A shallow cover is needed for the underside of a drone's hub, to hide screw heads and shed spray. Datum: centre of the hub plate's underside, x right, y to the tail.

- Outline at the top: eight sides, 274 x 320 mm, with four angled sides 167 mm from the centre. A foam seal lies on this rim.
- Screw heads hang 2.2 mm below the plate, and grommets 2 mm.
- Six 2.9 mm tapping screws come down through the plate at (0, ±147) and (±52, ±46), reaching 7.5 mm below it.
- Four leg fittings, 45 x 41 mm, are pushed up to the plate from below at (±103.5, ±65), after this part is fitted.
- Two 11 mm battery leads enter at (±12, 0), in 20 mm grommets.
- Lead bundles up to 12 mm pass at (0, ±92).
- It meets sun, rain and pesticide, and carries no load.
- 500 a year.

ASA keeps its colour and toughness in sunlight, and one injection-moulded tray brings all bosses and windows with it.

- The tray is 10 mm deep with a 2.5 mm floor. That leaves 7.5 mm inside, ample for screw heads and just enough for the tapping screws.
- Its sides lean in 30 degrees, so it leaves the mould easily and sheds water.
- Six bosses 6.5 mm across at the foot rise to the plate. Their 2.4 mm cored holes are 8.3 mm deep, so the screws don't bottom.
- Windows of 47 x 48 mm let the leg fittings through from below.
- One opening of 52 x 26 mm serves both battery leads, and 18 mm holes the bundles.
- Inner corners are rounded 1.5 mm and the bosses' roots 0.8 mm, so that neither cracks from a sharp notch.
- The leg windows leave the underside open to splashes. The shell sheds spray but doesn't seal.

The model, in CadQuery:

```python
"""Lower shell."""

import math
import cadquery as cq


def sin(angle):
    return math.sin(math.radians(angle))


def cos(angle):
    return math.cos(math.radians(angle))


def tan(angle):
    return math.tan(math.radians(angle))


def corners(x, y):
    return [(x, y), (-x, y), (-x, -y), (x, -y)]


ARM_Z = 550
ARM_STEP = 60
CORNER_SHIFT = 30  # the hub is longer than wide, so front and rear arms start further out
HUB_HALF_WIDTH, HUB_HALF_LENGTH, HUB_CORNER_R = 137, 160, 25
PLATE = 2
HUB_GAP = 44  # between the plates
PLATE_OUT = HUB_GAP / 2 + PLATE
SERVICE_Y, SERVICE_HOLE = 92, 16  # for the pump's and the sensors' leads
SHELL_WALL = 2.5
SHELL_CORNER_R, ROOT_R = 1.5, 0.8  # inside the shells, and at the roots of bosses
TRAY_DEPTH, TRAY_DRAFT = 10, 30  # lower shell
TRAY_BOSSES = [(0, 147), (0, -147), *corners(52, 46)]  # a driver reaches them past the upper plate
TRAY_WINDOW, TRAY_LEAD_WINDOW = (47, 48, 5), (52, 26, 12)
SKID_X = 288
LEG_Y = 65
LEG_LEAN = 20
SLEEVE_FOAM_D = 38
SKID_Z = SLEEVE_FOAM_D / 2
LEG_REACH = (ARM_Z - PLATE_OUT - SKID_Z) / cos(LEG_LEAN)  # up to the lower plate
LEG_TOP_X = SKID_X - LEG_REACH * sin(LEG_LEAN)


def drafted(width, length, radius, z0, z1, draft, at=(0, 0)):
    """A block with round corners that narrows from z0 to z1."""
    lean = abs(z1 - z0) * tan(draft)
    foot = cq.Sketch().rect(width, length).vertices().fillet(radius)
    top = cq.Sketch().rect(width - 2 * lean, length - 2 * lean).vertices().fillet(radius - lean)
    return (
        cq.Workplane("XY")
        .placeSketch(foot.moved(cq.Location((*at, z0))), top.moved(cq.Location((*at, z1))))
        .loft(ruled=True)
    )


def tapered(d, z0, z1, draft=1.0, at=(0, 0)):
    """A boss or core pin, d across at z0, that narrows toward z1."""
    height = abs(z1 - z0)
    cone = cq.Solid.makeCone(
        d / 2, d / 2 - height * tan(draft), height, cq.Vector(*at, z0), cq.Vector(0, 0, z1 - z0)
    )
    return cq.Workplane(obj=cone)


def edges_at(piece, z):
    """The edges that lie level at a height."""
    return piece.edges().filter(lambda e: abs(e.Center().z - z) < 0.01)


LEG_TOPS = corners(LEG_TOP_X, LEG_Y)
SERVICE_HOLES = [(0, s * SERVICE_Y) for s in (1, -1)]


def hub_plan(inset, z=0.0):
    """The hub's eight sides: nose, tail, and one square to each arm."""
    wide, long, corner = HUB_HALF_WIDTH - inset, HUB_HALF_LENGTH - inset, HUB_HALF_WIDTH + CORNER_SHIFT - inset
    side_y, nose_x = (corner - wide * cos(ARM_STEP)) / sin(ARM_STEP), (corner - long * sin(ARM_STEP)) / cos(ARM_STEP)
    rear = [(wide, side_y), (nose_x, long), (-nose_x, long), (-wide, side_y)]
    points = [*rear, *[(-x, -y) for x, y in rear], rear[0]]
    plan = cq.Sketch().polygon(points).vertices().fillet(HUB_CORNER_R - inset)
    return plan.moved(cq.Location((0, 0, z)))


floor = SHELL_WALL - TRAY_DEPTH
tray = (
    cq.Workplane("XY")
    .placeSketch(hub_plan(0), hub_plan(TRAY_DEPTH * tan(TRAY_DRAFT), -TRAY_DEPTH))
    .loft(ruled=True)
    .faces("<Z")
    .edges()
    .fillet(3)
)
cavity = (
    cq.Workplane("XY")
    .placeSketch(hub_plan(SHELL_WALL), hub_plan(SHELL_WALL - floor * tan(TRAY_DRAFT), floor))
    .loft(ruled=True)
)
tray = tray.cut(cavity)
tray = edges_at(tray, floor).fillet(SHELL_CORNER_R)

for at in TRAY_BOSSES:
    tray = tray.union(tapered(6.5, floor, 0, at=at))
roots = edges_at(tray, floor).filter(lambda e: e.geomType() == "CIRCLE" and e.radius() < 4)
tray = roots.fillet(ROOT_R)
for at in TRAY_BOSSES:
    tray = tray.cut(tapered(2.4, 0, floor - 0.8, 0.5, at))

for at in LEG_TOPS:
    tray = tray.cut(drafted(*TRAY_WINDOW, floor, -TRAY_DEPTH, 3, at))
tray = tray.cut(drafted(*TRAY_LEAD_WINDOW, floor, -TRAY_DEPTH, 3))
for at in SERVICE_HOLES:
    tray = tray.cut(tapered(SERVICE_HOLE + 2, floor, -TRAY_DEPTH, 3, at))

result = tray
```
